Moving table of a covered linear axis; 500 a year. In mm: x from its middle along travel, z up from the body's underside.
- Guide blocks, 34 wide, tops z 42, at x ±38, y ±41: M4 on 26 square, 5 deep.
- Tool plate, z 80, up to 30 kg: M6 at x ±38/±60, y ±65; 6 mm locating points at x 0, y ±65. 1,270 N along x may act at one row.
- Nut housing, 44.95 wide, top z 60, x 5–49: M5 at x 24/42, y ±17.5.
- Nut flange, 53 across, 38 high, x ±5, centre z 40; from it an 8 mm hexagon pipe runs towards +y.
- Buffers, 18 across, meet the ends at x ±70, y ±31.5, z 51, with 9.5 kN.
- Fixed cover: underside z 69.5 within y ±33; skirt at y 52.5–55 down to z 60.
- Switch flag on y −70: M4 at x ±5.5, z 50.

Tool plate and guide blocks are parted by a fixed cover, so the table goes round it: a 12 mm plate runs out under the skirt and turns up into two wings, 10 mm thick, that end at z 80. That section is constant, which suits an extrusion in 6063-T6 with stock on the working faces.

In the middle an 8 mm bridge spans a 45 mm tunnel that locates the nut housing. The M5 heads sink flush into it at z 68.

Beside the tunnel the section stays thick, so both buffers strike a full face.

On the +y side a 2 mm kerb bears on the guide blocks and sets the direction. The other side has none, so those blocks find their own line and the rails are not forced.

A pocket of 14 × 58 mm clears the nut's flange, and an 11 mm groove lets the pipe out below the +y wing. One wing holds a pressed pin, the other a reamed hole.

The part in FreeCAD (millimetres):

```python
"""Carriage."""

import math
import FreeCAD as App
import Part
from FreeCAD import Vector

PITCH = {3: 0.5, 4: 0.7, 5: 0.8, 6: 1, 12: 1, 16: 1.5}
CLEAR = {3: 3.4, 4: 4.5, 5: 5.5, 6: 6.6}
CBORE = {4: 8, 5: 9.5}
MOUTH = 0.3  # lead-in of tapped and reamed holes
POINT = 140  # drill point
REAM_STOCK = 0.2
DOWEL_PRESS = 0.02
TOP_Z = 76
SEAT_Z = 14  # rails and both bearing blocks stand on this plane
RAIL_Y = 41
BLOCK_H = 28
BLOCK_W = 34
BLOCK_HOLES = 26
BLOCK_SPAN = 76
CARRIAGE_L, CARRIAGE_W = 140, 140
CARRIAGE_Z = SEAT_Z + BLOCK_H
CARRIAGE_T = 12
WING_W, WING_Z = 10, TOP_Z + 4
WING_Y = (CARRIAGE_W - WING_W) / 2
WING_HOLE_XS, WING_TAP_DEEP = (-60, -38, 38, 60), 12
WING_DOWEL_D = 6
WING_DOWEL_DEEP = 11
TUNNEL_W, TUNNEL_Z = 45, 60
BRIDGE_Z, BRIDGE_Y0, BRIDGE_Y1 = 68, 33, 40
KERB_H = 2  # the master guide blocks, at +y, bear on it; the others find their own line
RELIEF_L, RELIEF_W, RELIEF_R, RELIEF_Z = 14, 58, 5.5, 55  # room for the nut's flange
PIPE_GROOVE_W, PIPE_GROOVE_Z = 11, 45.5  # the nut's grease pipe lies in it, out to the wing at +y
BLOCK_SCREW_Z = CARRIAGE_Z + 7.5
BLOCK_SCREWS = [(i * BLOCK_SPAN / 2 + a * BLOCK_HOLES / 2, j * RAIL_Y + b * BLOCK_HOLES / 2) for j in (-1, 1) for i in (-1, 1) for a in (-1, 1) for b in (-1, 1)]
SADDLE_SCREWS = [(x, y) for x in (24, 42) for y in (-17.5, 17.5)]
SADDLE_SCREW_Z = TUNNEL_Z + 3
FLAG_HOLE_XS, FLAG_HOLE_Z, FLAG_TAP_DEEP = (-5.5, 5.5), 50, 7.5


def turned(*outline):
    """A solid of revolution about z, from its (radius, z) outline."""
    points = [Vector(r, 0, z) for r, z in outline]
    face = Part.Face(Part.makePolygon(points + points[:1]))
    return face.revolve(Vector(0, 0, 0), Vector(0, 0, 1), 360)


def both_sides(half):
    """A whole outline from its half at +y."""
    return [*half, *[(-y, z) for y, z in reversed(half)]]


def point_length(d):
    return d / 2 / math.tan(math.radians(POINT / 2))


def core_depth(d, depth):
    """How deep a blind thread is drilled, without the drill's point."""
    return depth + 2 * PITCH[d]


def blind_hole(d, depth, core, drilled):
    return turned((0, 0), (d / 2 + MOUTH, 0), (d / 2, -MOUTH), (d / 2, -depth), (core / 2, -depth), (core / 2, -drilled), (0, -drilled - point_length(core)))


def tapped_hole(d, depth):
    return blind_hole(d, depth, d - PITCH[d], core_depth(d, depth))


def reamed_hole(d, depth):
    return blind_hole(d, depth, round(d - REAM_STOCK, 1), depth + 1)


def counterbored_hole(d, sink, depth):
    return turned((0, 0), (CBORE[d] / 2, 0), (CBORE[d] / 2, -sink), (CLEAR[d] / 2, -sink), (CLEAR[d] / 2, -depth), (0, -depth))


def on_top(hole, z, points):
    return [hole.translated(Vector(x, y, z)) for x, y in points]


def carriage_outline(stock=0):
    """Section of the carriage; stock lies on the block seats, the kerbs, the tunnel and the wing tops."""
    tunnel, kerb, wing = TUNNEL_W / 2 - stock, RAIL_Y - BLOCK_W / 2 + stock, CARRIAGE_W / 2
    return both_sides([
        (tunnel, TUNNEL_Z - stock), (tunnel, CARRIAGE_Z - KERB_H), (kerb, CARRIAGE_Z - KERB_H), (kerb, CARRIAGE_Z - stock), (wing, CARRIAGE_Z - stock),
        (wing, WING_Z + stock), (wing - WING_W, WING_Z + stock), (wing - WING_W, CARRIAGE_Z + CARRIAGE_T),
        (BRIDGE_Y1, CARRIAGE_Z + CARRIAGE_T), (BRIDGE_Y0, BRIDGE_Z)])


section = [Vector(-CARRIAGE_L / 2, y, z) for y, z in carriage_outline()]
carriage = Part.Face(Part.makePolygon(section + section[:1])).extrude(Vector(CARRIAGE_L, 0, 0))

# only the master side keeps its kerb
carriage = carriage.cut(Part.makeBox(CARRIAGE_L, BLOCK_W, KERB_H, Vector(-CARRIAGE_L / 2, -TUNNEL_W / 2 - BLOCK_W / 2, CARRIAGE_Z - KERB_H)))

relief = Part.makeBox(RELIEF_L, RELIEF_W, RELIEF_Z, Vector(-RELIEF_L / 2, -RELIEF_W / 2, 0))
corners = [e for e in relief.Edges if e.BoundBox.ZLength > RELIEF_Z / 2]
carriage = carriage.cut(relief.makeFillet(RELIEF_R, corners))

block_screw = counterbored_hole(4, BRIDGE_Z - BLOCK_SCREW_Z, BRIDGE_Z - CARRIAGE_Z)
carriage = carriage.cut(on_top(block_screw, BRIDGE_Z, BLOCK_SCREWS))
saddle_screw = counterbored_hole(5, BRIDGE_Z - SADDLE_SCREW_Z, BRIDGE_Z - TUNNEL_Z)
carriage = carriage.cut(on_top(saddle_screw, BRIDGE_Z, SADDLE_SCREWS))

carriage = carriage.cut(Part.makeBox(PIPE_GROOVE_W, CARRIAGE_W / 2, PIPE_GROOVE_Z, Vector(-PIPE_GROOVE_W / 2, 0, 0)))

wing_holes = on_top(tapped_hole(6, WING_TAP_DEEP), WING_Z, [(x, y) for x in WING_HOLE_XS for y in (-WING_Y, WING_Y)])
wing_holes += on_top(reamed_hole(WING_DOWEL_D - DOWEL_PRESS, WING_DOWEL_DEEP), WING_Z, [(0, -WING_Y)])
wing_holes += on_top(reamed_hole(WING_DOWEL_D, WING_DOWEL_DEEP), WING_Z, [(0, WING_Y)])
carriage = carriage.cut(wing_holes)

flag_hole = tapped_hole(4, FLAG_TAP_DEEP).rotated(Vector(0, 0, 0), Vector(1, 0, 0), 90)
carriage = carriage.cut([flag_hole.translated(Vector(x, -CARRIAGE_W / 2, FLAG_HOLE_Z)) for x in FLAG_HOLE_XS])

result = carriage.removeSplitter()
Part.show(result)
```
